A workshop press of 32 kg needs a foot under each side, 6,000 a year in all. The foot carries weight and keeps the press from tipping when the user pushes down on the handle with up to 270 N, about 480 mm in front of the press's middle. The pressing force itself stays inside the frame.

The foot stands against the flat outer side of the frame. Two M10 bolts enter there, 20 mm above the floor and 14 mm to either side of the middle. The user fixes the foot to the floor or a bench with M8 anchors, placed where you like, and needs room for a socket spanner.

The site allows 450 mm from front to back, and 75 mm outwards from the frame's side. Floors are damp.

Weight alone holds the press with 314 N × 200 mm = 63 N·m about the front end of a 400 mm foot. The handle tips it with 270 N × 280 mm = 76 N·m. So the foot must be anchored, but under this downward push the two rear anchors together hold only about 33 N.

That is light duty, and a 40 × 40 × 3 angle in mild steel S235 is enough. One leg stands against the frame, the other lies on the floor. It is sawn to 400 mm, drilled in a jig and powder coated.

The 11 mm holes in the upright leg clear the M10 bolts. The 9 mm floor holes for the M8 anchors lie 186 mm to either side of the middle, near the ends, where they hold best. They are 28 mm out from the frame, which leaves 25 mm to the upright leg for the socket.

The part in FreeCAD (millimetres):

```python
"""Foot."""

import FreeCAD as App
import Part
from FreeCAD import Vector

FOOT_L, FOOT_LEG, FOOT_T = 400, 40, 3
FLOOR_HOLE, FLOOR_HOLE_X, FLOOR_HOLE_Y = 9, 28, 186
BOLT_HOLE, BOLT_Z, BOLT_PITCH = 11, 20, 28          # ISO 273 medium clearance for M10

profile = Part.makePolygon([
    Vector(x, -FOOT_L / 2, z)
    for x, z in [
        (0, 0), (FOOT_LEG, 0), (FOOT_LEG, FOOT_T),
        (FOOT_T, FOOT_T), (FOOT_T, FOOT_LEG), (0, FOOT_LEG), (0, 0),
    ]
])
foot = Part.Face(profile).extrude(Vector(0, FOOT_L, 0))

holes = []
for y in (-BOLT_PITCH / 2, BOLT_PITCH / 2):
    holes.append(Part.makeCylinder(BOLT_HOLE / 2, FOOT_T, Vector(0, y, BOLT_Z), Vector(1, 0, 0)))
for y in (-FLOOR_HOLE_Y, FLOOR_HOLE_Y):
    holes.append(Part.makeCylinder(FLOOR_HOLE / 2, FOOT_T, Vector(FLOOR_HOLE_X, y, 0)))
foot = foot.cut(holes)

result = foot
Part.show(result)
```
